This is the removable-side half of a tile saw's blade guard, which keeps hands off the upper blade, catches spray, and swings open by at least 90 degrees for a blade change. From the spindle's axis in the blade's plane, where it meets the fixed half, the blade's radius is 127 mm and its bolt head reaches 18 mm out; an M8 hinge screw lies 153 mm behind and 10 mm up, and an M8 knob bolt that closes the guard 143 mm in front and 24 mm up. A rubber splash flap hangs across the back, 166 mm behind the axis, with its top 18 mm up. The water nozzles' holder fills the space from 70 mm forward below a height of 3 mm, the stone passes up to 52 mm below the axis, and 4,000 are needed a year for constant wet use.

A stiff shell with a hinge lug and a clamping boss is a natural die casting. The guard is A380 with 3 mm walls, powder coated against the water.

It is 24 mm deep, so its inside is 21 mm from the blade's plane and clears the bolt head by 3 mm. The arch follows the blade and leaves at least 6 mm to the rim, the least at the upper rear.

The lower edge drops to 41 mm below the axis at the middle, where it covers the clamped centre of the blade and stays 11 mm above the highest stone. In front it stops at 3 mm above the axis, over the nozzle holder, which it meets when shut.

At the knob, a solid boss runs the full depth to the fixed half, so tightening does not dent the shell. The hinge lug is 12 mm thick and pocketed from inside to keep its wall even. It ends 3 mm short of the splash flap, and its upper corner is slanted, so the guard swings about 98 degrees before the lug meets the flap's top edge. Both holes are 9.2 mm at the fixed half and narrow outward by 1 degree of draft a side, to 8.8 mm at the hinge and 8.4 mm at the knob, still loose enough round M8 screws to stay as cast. The sides have 2 degrees of draft.

The model, in CadQuery:

```python
"""Outer guard."""

import math
import cadquery as cq

GUARD_HALF = 24
GUARD_FRONT_LOW = 3
GUARD_KNOB = (-143, 24)
GUARD_HINGE = (153, 10)
GUARD_LUG = 12


def outline(*corners):
    """A closed outline in x, z through the corners (u, v) or (u, v, radius)."""
    points = [cq.Vector(*c[:2]) for c in corners]
    wire = cq.Workplane("XZ")
    for k, (p, corner) in enumerate(zip(points, corners)):
        a = (points[k - 1] - p).normalized()
        b = (points[(k + 1) % len(points)] - p).normalized()
        half, r = a.getAngle(b) / 2, sum(corner[2:])
        start = p + a * (r / math.tan(half))
        wire = wire.lineTo(start.x, start.y) if k else wire.moveTo(start.x, start.y)
        if r:
            middle = p + (a + b).normalized() * (r / math.sin(half) - r)
            end = p + b * (r / math.tan(half))
            wire = wire.threePointArc((middle.x, middle.y), (end.x, end.y))
    return wire.close()


def disc(d, u, v):
    return cq.Workplane("XZ").moveTo(u, v).circle(d / 2)


GUARD_ARCH = [(146, -70), (135, 62, 70), (50, 138, 45), (-20, 138, 200), (-92, 122, 45), (-147, 48, 30), (-151, -70)]
GUARD_HEM = [(-170, GUARD_FRONT_LOW), (-70, GUARD_FRONT_LOW, 2), (-67, -29, 4), (-37, -41, 60), (14, -41, 60), (60, -29, 60), (91, -10, 20), (170, -3), (170, 160), (-170, 160)]


def guard_form(wall):
    arch = outline(*GUARD_ARCH)
    if wall:
        arch = arch.offset2D(-wall, "intersection")
    return arch.extrude(GUARD_HALF - wall, taper=2).faces("<Y").edges().fillet(9 - wall)


def hinge_lug(end):
    return outline((126, 2), (end, 2, 5), (end, 18, 5), (146, 18, 6), (136, 31), (124, 31))


def lug_pocket(depth):
    return outline((139.3, 4.5, 2), (145.6, 4.5, 2), (145.6, 17, 2), (139.3, 17, 2)).extrude(depth, taper=2)


def outer_guard_body():
    return (
        guard_form(0)
        .intersect(outline(*GUARD_HEM).extrude(GUARD_HALF + 1, taper=1.5))
        .union(disc(17, *GUARD_KNOB).extrude(GUARD_HALF, taper=1))
        .union(hinge_lug(163).extrude(GUARD_LUG, taper=2))
    )


knob_boss = (
    cq.Workplane("ZX", origin=(GUARD_KNOB[0], -GUARD_HALF, GUARD_KNOB[1]))
    .circle(17.6 / 2)
    .extrude(GUARD_HALF, taper=1)
)

guard = outer_guard_body().cut(guard_form(3).cut(knob_boss)).cut(lug_pocket(GUARD_LUG - 3))
for at in (GUARD_KNOB, GUARD_HINGE):
    guard = guard.cut(disc(9.2, *at).extrude(GUARD_HALF, taper=1))

result = guard
```
